A storage trolley for a pool robot is tipped back and rolled over paving and lawn by hand. This is its wheel; 40,000 are needed a year.

- The axle is a plain 12 mm stainless rod, 80 mm above the floor. The wheel turns on it and touches the floor when the trolley stands.
- Measured along the axle from the trolley's centre line, the base's flank is at 179.4 mm. A push-on cap, 26 mm in diameter and 9.5 mm long, starts at 215.3 mm and keeps the wheel on.
- The tread must stay outside 184 mm to clear the base.
- The loaded trolley weighs 16.2 kg, plus up to 7 kg of water in the robot, all of it on two wheels when tipped: 115 N each.
- It gets wet, sandy and sunlit, and nobody will oil it.

An axle height of 80 mm sets the diameter at 160 mm. The tread is 31 mm wide, for soft ground, with a rounded outer edge.

The wheel is a PP dish with a 3 mm wall, open toward the trolley, with eight ribs inside from hub to tread. All of it draws in one direction, so a plain two-plate mould parted at the tread's inner edge is enough. The PP must be a black, UV-stabilised grade, as plain PP turns brittle in the sun.

The hub runs from 179.9 to 215 mm, which leaves 0.8 mm of end play between flank and cap. Averaged over that length, the bearing pressure is 115 / (12 x 35) = 0.3 MPa, so PP can run directly on the steel without a bush or grease. The bore is 12.3 mm at the outer end and widens inward with the draft.

The outer face is sunk 6 mm at the middle, so the cap stands only about 4 mm proud of the wheel.

The part in build123d (millimetres):

```python
"""Caddy wheel."""

import math
from build123d import *

DRAFT = 0.6  # degrees, on every moulded wall
BASE_WALL = 3
HUB_X = 179.9
AXLE_D = 12
WHEEL_R = 80
WHEEL_X = (190, 221)
FRONT = Plane.XZ


def rect(u0, u1, v0, v1, r=0):
    return [(u0, v0, r), (u1, v0, r), (u1, v1, r), (u0, v1, r)]


def outline(corners, inset=0):
    """A closed wire through corners (u, v) or (u, v, radius), moved inward by inset."""
    if callable(corners):
        return corners(inset)
    points = [Vector(*c[:2]) for c in corners]
    hand = math.copysign(1, sum(a.cross(b).Z for a, b in zip(points, points[1:] + points[:1])))
    bends = []
    for k, corner in enumerate(corners):
        come, go = (points[k] - points[k - 1]).normalized(), (points[(k + 1) % len(points)] - points[k]).normalized()
        turn = math.atan2(come.cross(go).Z, come.dot(go))
        at = points[k] + Vector(0, 0, hand).cross(come + go) * (inset / (1 + come.dot(go)))
        r = max(corner[2] - inset * hand * math.copysign(1, turn), 0.2) if corner[2:] and corner[2] else 0
        leg = r * math.tan(abs(turn) / 2)
        bends.append((at - come * leg, at + (go - come).normalized() * r * (1 / math.cos(turn / 2) - 1) if r else None, at + go * leg))
    edges = []
    for (start, middle, end), following in zip(bends, bends[1:] + bends[:1]):
        if middle is not None:
            edges.append(Edge.make_three_point_arc(start, middle, end))
        edges.append(Edge.make_line(end, following[0]))
    return Wire(edges)


def prism(corners, h0, h1, on=Plane.XY, draft=DRAFT, inset=0):
    """The outline carried from height h0 to h1 over a plane, narrowing by the draft as it goes."""
    ends = ((h0, inset), (h1, inset + abs(h1 - h0) * math.tan(math.radians(draft))))
    return Solid.make_loft([outline(corners, i).moved(on.offset(h).location) for h, i in ends], ruled=True)


def peg(d, h0, h1, at=(0, 0), on=Plane.XY, draft=DRAFT):
    """A round of diameter d at height h0, narrowing by the draft toward h1."""
    foot, length = Plane(on.from_local_coords((*at, h0)), x_dir=on.x_dir, z_dir=on.z_dir * math.copysign(1, h1 - h0)), abs(h1 - h0)
    return Solid.make_cone(d / 2, d / 2 - length * math.tan(math.radians(draft)), length, foot) if draft else Solid.make_cylinder(d / 2, length, foot)


def turned(corners):
    """A section (radius, z) revolved about Z."""
    return Solid.revolve(Face(outline(corners).moved(FRONT.location)), 360, Axis.Z)


def bosses(d, h0, h1, places=((0, 0),), **more):
    add([peg(d, h0, h1, at, **more) for at in places])


def holes(d, h0, h1, places=((0, 0),), on=Plane.XY, draft=0):
    add([peg(d, h0, h1, at, on, draft) for at in places], mode=Mode.SUBTRACT)


def cut(*tools):
    add(list(tools), mode=Mode.SUBTRACT)


inner, outer = WHEEL_X
dish = lambda depth: turned([(WHEEL_R - depth, inner), (WHEEL_R - 0.6 - depth, outer - depth, 12 - depth), (WHEEL_R - 25 + depth / 3, outer - depth, 5 - depth),
                             (WHEEL_R - 33 + depth / 3, outer - 6 - depth, 4 + depth), (0, outer - 6 - depth), (0, inner)])
ribs = [Rot(0, 0, 45 * k) * prism(rect(6, WHEEL_R, -1.1, 1.1), outer, inner + 3) for k in range(8)]
with BuildPart() as wheel:
    add(dish(0))
    cut(dish(BASE_WALL) - ribs)
    bosses(18.6, outer - 7, HUB_X)
    holes(AXLE_D + 0.3, outer - 6, HUB_X, draft=-DRAFT)

result = wheel.part
```
